- Joins two tubes in a spraying drone's landing gear: a cross brace, and the spine that keeps the front and rear braces apart.
- Both tubes are aluminium, 18 mm outside with a 1.2 mm wall.
- Datum: the brace's axis, at the middle of its length. The brace runs through unbroken.
- The spine meets it square and in the same plane; its sawn end stops 13 mm from the datum.
- The tee can be slid on from the brace's end.
- Load: 300 N along the spine, push or pull, when a skid catches in a hard landing.
- Mud, spray chemicals, -10 to 70 °C.
- 1,200 a year.

At 1,200 a year a small moulding tool pays its way, and PA6-GF30 gives a stiff joint with no welding of thin tubes. Each of the two bores is formed by a slide.

The collar round the brace is 26 mm long and the socket for the spine 25 mm deep, both bored 18.3 mm for an easy fit. The socket's wall is 2.2 mm, even enough to mould well.

A push goes from the spine's end into a ledge at the socket's foot: 300 N over about 53 mm² is 6 MPa. A pull is held by a 3.2 mm blind rivet, with a second one fixing the collar to the brace. The rivets go in from one side only, so nobody has to reach into a tube. Each sits on a flat spot with 1.85 mm of nylon under it; there 300 N gives 51 MPa on the hole's edge.

The part in OpenSCAD (millimetres):

```openscad
// Spine tee.

$fn = 96;
eps = 0.01;

BRACE_D = 18;
TEE_WALL = 2.2;
TEE_PLAY = 0.3;
TEE_SPOT = 2;

through = BRACE_D;
ending = BRACE_D;
length = 26;
seat = 13;
mouth = 38;
hole = 3.3;

tee_screw_at = (seat + mouth) / 2;

// The seat of each rivet, on the side toward +y: [y, z].
tee_screws = [
    [through / 2 + TEE_SPOT, 0],
    [ending / 2 + TEE_SPOT, tee_screw_at]
];

module spot_faced_hole(at) {
    translate([0, at[0], at[1]]) {
        rotate([-90, 0, 0])
            cylinder(h = 3, r1 = 8.6 / 2, r2 = 8.6 / 2 + 3 * tan(10));
        translate([0, eps, 0])
            rotate([90, 0, 0])
                cylinder(h = at[0] / 2 + eps, d = hole);
    }
}

module collar(bore, length) {
    r = bore / 2 + TEE_WALL + 0.4;
    half = length / 2;
    rotate([0, 90, 0])
        rotate_extrude()
            polygon([
                [0, -half - r * tan(1.5)],
                [r, -half],
                [r, half],
                [0, half + r * tan(1.5)]
            ]);
}

difference() {
    union() {
        collar(through, length);
        cylinder(h = mouth, d = ending + 2 * TEE_WALL + TEE_PLAY);
    }

    rotate([0, 90, 0])
        cylinder(h = 2 * length, d = through + TEE_PLAY, center = true);

    translate([0, 0, seat])
        cylinder(h = mouth, d = ending + TEE_PLAY);

    cylinder(
        h = seat + eps,
        r1 = (ending - 2) / 2 - seat * tan(1),
        r2 = (ending - 2) / 2 + eps * tan(1)
    );

    for (at = tee_screws)
        spot_faced_hole(at);
}
```
